A mower's front bumper is held to the frame at two places, and this is the foot at each; 400 a year. The frame's nose is an upright steel flange, 116 mm high, with two M8 bolts one above the other, 32 and 83 mm below its top. The bumper reaches the foot through a short tube of 38 mm outside diameter, centred on the upper bolt. The bumper's face stands about 30 mm ahead of the foot and ends 34 mm below that bolt. Crews lift the machine's front end by the bumper, which puts 530 N upward on each foot. Mud, stones and rain reach it.

Lifting tries to peel the foot off the frame: 530 N at 30 mm is 16 N m. Over the 51 mm between the bolts, that pulls 312 N on the lower one. The plate bends at the tube's edge, 32 mm from that bolt, with 10 N m. At 48 mm wide and 4 mm thick, this is 78 MPa. A 2 mm plate would see 312 MPa, too near the yield of S355 for a part that gets knocked.

The foot is therefore a flat 4 mm S355 plate, laser-cut, with no bends. Its width of 48 mm leaves 5 mm beside the tube for the weld all round. It is 91 mm high, so it stays within the frame's nose. Both holes are 9 mm, which gives the welded bumper some play on its M8 bolts.

CAD program (build123d, mm):

```python
"""Bumper tab. z = 0 is the height of the bumper's upper edge, 55 mm above the top of the frame's nose; the face at y = 0 lies on the frame."""

from build123d import *

CLEAR = {3: 3.4, 4: 4.5, 5: 5.5, 6: 6.6, 8: 9, 10: 11, 12: 13, 16: 16.5}  # clearance holes
MOUNT_Z = (-87, -138)
TAB_W, TAB_T, TAB_Z = 48, 4, (-60, -151)
ACROSS = Plane(origin=(0, 0, 0), x_dir=(1, 0, 0), z_dir=(0, -1, 0))  # (x, z), seen from the front

with BuildPart() as tab:
    with BuildSketch(ACROSS):
        with Locations((0, sum(TAB_Z) / 2)):
            RectangleRounded(TAB_W, TAB_Z[0] - TAB_Z[1], 3)
        with Locations([(0, z) for z in MOUNT_Z]):
            Circle(CLEAR[8] / 2, mode=Mode.SUBTRACT)
    extrude(amount=TAB_T)

result = tab.part
```
